Each leg of a three-phase reactor needs a winding of 1.54 mH, 1,800 a year at twelve in each cabinet. The leg is 40 x 60 mm in section and has three air gaps of 1 mm. An insulating tube round it measures 44.6 x 64.6 mm outside. Steel closes the space above and below, 124 mm apart, and a neighbouring leg stands 80 mm away, centre to centre, on one or both sides; the front is free. The current is 36 A at 50 Hz, and 47 A with harmonics. The two ends are copper bars, 20 x 3 mm, which run over the winding's full height on its front: the start leaves upward, the finish downward. Air moves past the coils, and the mains may bring 6 kV impulses.

Inductance sets the turns. For 1.54 mH, a 3 mm gap and 2,400 mm² of iron, the plain formula gives 39; fringing at the gaps adds a little inductance, so 38 are enough.

I wind copper foil, 95 x 0.15 mm, with a film between the turns. Each turn is one layer, so neighbouring layers differ by only one turn's voltage. The foil's 14.25 mm² carries 2.5 A/mm² at 36 A and 3.3 at 47 A.

The winding is 100 mm high and stands 12 mm clear of the steel at both ends. It is 8 mm thick at the sides and back, which leaves 19 mm for air between neighbouring coils. In front it is 14 mm thick, because the two bars are wound in there: the start directly on the tube, the finish under 1 mm of banding. Putting both in front keeps the air gaps between the legs open. Winding on the tube and impregnating locks foil, bars and film together.

The part in build123d (millimetres):

```python
"""Reactor coil. Its two flags are wound in over the whole height: the start on the former, the finish under the banding."""

from build123d import *

LEG = 40
STACK = 60
FORMER_PLAY = 0.3
FORMER_T = 2
COIL_BUILD = 8
COIL_H = 100
COIL_WRAP = 1
FLAG_W = 20
FLAG_T = 3
FORMER_FRONT = STACK / 2 + FORMER_PLAY + FORMER_T
COIL_FRONT = FORMER_FRONT + COIL_BUILD + 2 * FLAG_T
FLAG_Y = (FORMER_FRONT + FLAG_T / 2, COIL_FRONT - COIL_WRAP - FLAG_T / 2)
CUT = Mode.SUBTRACT
CENTRE = ((0, 0),)


def span(size, middle=0):
    return middle - size / 2, middle + size / 2


def block(x, y, z, mode=Mode.ADD):
    """A box between the limits x, y and z."""
    with Locations(tuple((a + b) / 2 for a, b in (x, y, z))):
        Box(*(abs(b - a) for a, b in (x, y, z)), mode=mode)


def pad(w, h, r, z, at=CENTRE, mode=Mode.ADD):
    """Rounded rectangles, extruded between the heights z."""
    with BuildSketch(Plane.XY.offset(min(z))) as outline:
        with Locations(*at):
            RectangleRounded(w, h, r)
    extrude(outline.sketch, amount=abs(z[1] - z[0]), mode=mode)


def round_leg(inner, outer, height, bulge=0):
    """A ring round a core leg, between two distances from the former's bore, and thicker in front by the bulge."""
    with BuildPart() as part:
        for off, more, mode in ((outer, bulge, Mode.ADD), (inner, 0, CUT)):
            pad(LEG + 2 * (FORMER_PLAY + off), STACK + 2 * (FORMER_PLAY + off) + more, 1 + off, (0, height), [(0, -more / 2)], mode)
    return part.part


ring = round_leg(FORMER_T, FORMER_T + COIL_BUILD, COIL_H, 2 * FLAG_T)
with BuildPart() as part:
    add(ring)
    for y in FLAG_Y:
        block(span(FLAG_W), span(FLAG_T, -y), (0, COIL_H), CUT)

result = part.part
```
